In a tubular battery plate, 19 metal spines hang from a top bar 6 mm thick and 182 mm wide, each inside a fabric tube of packed powder. We need the closure for the tubes' upper ends, which keeps the powder in and each spine central through years in dilute sulphuric acid; we build 120,000 plates a year. Measured from the tubes' top ends, the bar's lower edge is 2.5 mm up, and the spines, at 9.6 mm pitch, are 4.5 mm thick from there to the tube ends, thin to 3 mm over the next 5 mm down, and carry fins 8.2 mm across lower still; the tubes are 9 mm outside and 8.2 mm inside, are pushed on from below all at once, and have separators pressing on both faces that run on past the closure, between negative plates 16 mm apart.

The closure has to fill 19 tube mouths and hold 19 spines central. A finished strip can't be threaded on, because fins 8.2 mm across won't pass a hole that fits a 3 mm spine. So it is injection moulded round the spines, with the metal grid lying in the mould's parting face. Polypropylene withstands the acid.

Each tube gets an 8.2 mm plug that reaches 9 mm down, with a further 0.8 mm of taper at its end, so that the row of tubes finds all the plugs together. At the 4.5 mm spine root the plug still has 1.85 mm of plastic all round.

Above the plugs runs a bar 5 mm high, against which the tubes butt. It is 9 mm thick, the same as the tubes, so the separators pass over it without a step. It wraps the lowest 2.5 mm of the metal top bar, with 1.5 mm of plastic on each face. Its edges lean 3° from the parting face for release.

The model, in CadQuery:

```python
"""Top strip. Moulded round the spine roots and the top bar's edge; its plugs close the tubes' tops."""

import cadquery as cq

CAST_DRAFT = 3
PLATE_W = 182
PLATE_H = 234
TUBE_D, TUBE_TOP, STRIP_H = 9, 224, 5
TUBES, TUBE_PITCH, FABRIC_T, SELVEDGE = 19, 9.6, 0.4, 1.5
SPINE_D = 3
ROOT_D = 4.5
FOOT_T = 3
PLUG_H = 9
PLUG_LEAD = 0.8
TOP_BAR_T = 6
TUBE_AT = [(0, (i - (TUBES - 1) / 2) * TUBE_PITCH) for i in range(TUBES)]
TUBE_BORE, TUBE_ROW = TUBE_D - 2 * FABRIC_T, (TUBES - 1) * TUBE_PITCH + TUBE_D


def parted(width, height, thickness, bottom=0):
    """An outline thickened both ways from the mould's parting plane, with draft."""
    return (
        cq.Workplane("YZ", origin=(0, 0, bottom))
        .rect(width, height, centered=(True, False))
        .extrude(thickness / 2, both=True, taper=CAST_DRAFT)
    )


def turned(profile):
    """A round part at every tube, from its (radius, z) profile."""
    part = cq.Workplane("XZ").polyline(profile).close().revolve(360, (0, 0), (0, 1)).val()
    return cq.Workplane("XY").pushPoints(TUBE_AT).eachpoint(lambda loc: part.moved(loc))


plugs = turned(
    [
        (0, STRIP_H / 2),
        (TUBE_BORE / 2, STRIP_H / 2),
        (TUBE_BORE / 2, -PLUG_H),
        (ROOT_D / 2, -PLUG_H - PLUG_LEAD),
        (0, -PLUG_H - PLUG_LEAD),
    ]
)
spines = turned(
    [
        (0, STRIP_H),
        (ROOT_D / 2, STRIP_H),
        (ROOT_D / 2, 0),
        (SPINE_D / 2, -STRIP_H),
        (SPINE_D / 2, FOOT_T - TUBE_TOP),
        (0, FOOT_T - TUBE_TOP),
    ]
)
top_bar = parted(PLATE_W, PLATE_H - TUBE_TOP - STRIP_H / 2, TOP_BAR_T, bottom=STRIP_H / 2)

result = (
    parted(TUBE_ROW + 2 * SELVEDGE, STRIP_H, TUBE_D)
    .union(plugs)
    .cut(top_bar)
    .cut(spines)
)
```
